We need something to hold the lower edge of a protective plate in front of a rover's axle. The axle tube is 16 mm in diameter with a 3 mm wall, tapped M2.5 right through at the height of its centre. A 5 mm shaft turns inside it. A yoke sits on the tube: its flat face stands 2.4 mm to one side of the tapped hole's centre line, and reaches 11 mm in front of the axle's centre. The plate's back is 32 mm in front of the axle's centre, and an M2.5 screw comes through it with 3.5 mm of thread to spare.

The steering passes across this gap. Two 4 mm rods run 5.75 mm above and below the axle's centre line, and a block on them sweeps over your part with its underside 2.95 mm above that line. Nothing may touch.

The plate takes knocks from stones, but no steady load. There are four on a rover, so eight a year.

A straight post can pass between the two steering rods, but the yoke's face at 2.4 mm limits its radius. At 4 mm in diameter it leaves 0.4 mm beside the yoke and 0.95 mm below the block, and still has 0.75 mm of wall round an M2.5 thread.

The body is 24 mm long, from the tube's surface to the plate's back. It is sawn from 6061 bar; one end is tapped 5 mm deep for the plate's screw and the other is threaded as an M2.5 stud. This way it screws straight into the tube and needs no nut inside.

The stud is 4 mm long. It passes through the 3 mm wall and ends 4 mm from the tube's axis, about 1.5 mm clear of the turning shaft. A short relief behind the thread lets the post's shoulder pull up against the tube. It takes 0.9 mm of the wall, and leaves 2.1 mm of thread engaged, over four turns.

The part in FreeCAD (millimetres):

```python
"""Grille post. The origin is the middle of its tapped end, at the plate's back; z runs toward the axle, whose centre lies at z = 32."""

import FreeCAD as App
import Part
from FreeCAD import Vector

PITCH = {2: 0.4, 2.5: 0.45, 3: 0.5, 4: 0.7}
LEAD = 0.3  # chamfer of shaft ends, bores and seats
TUBE_D = 16
GRILLE_Y = -32
POST_D = 4
POST_STUD = 4
Z = Vector(0, 0, 1)


def tapped(at, along, d, depth):
    hole = Part.makeCylinder(d / 2, depth, at, along)
    core = Part.makeCylinder((d - PITCH[d]) / 2, depth + 2 * PITCH[d], at, along)
    return hole.fuse(core)


def half_section(corners):
    """Half of a round piece's section on the XZ plane, its square outer corners broken."""
    points = [Vector(d / 2, 0, z) for d, z in corners]
    return Part.Face(Part.makePolygon(points + points[:1]))


POST_L = -GRILLE_Y - TUBE_D / 2
POST_RELIEF = POST_L + 0.9, POST_L
POST_END = POST_L + POST_STUD
GRILLE_POST = [
    (0, 0),
    (POST_D - 2 * LEAD, 0),
    (POST_D, LEAD),
    (POST_D, POST_L - LEAD),
    (POST_D - 2 * LEAD, POST_L),
    (1.9, POST_RELIEF[1]),
    (1.9, POST_RELIEF[0]),
    (2.5, POST_RELIEF[0]),
    (2.5, POST_END - LEAD),
    (2.5 - 2 * LEAD, POST_END),
    (0, POST_END),
]

spacer = half_section(GRILLE_POST).revolve(Vector(0, 0, 0), Z, 360)
spacer = spacer.cut(tapped(Vector(0, 0, 0), Z, 2.5, 5))

result = spacer.removeSplitter()
Part.show(result)
```
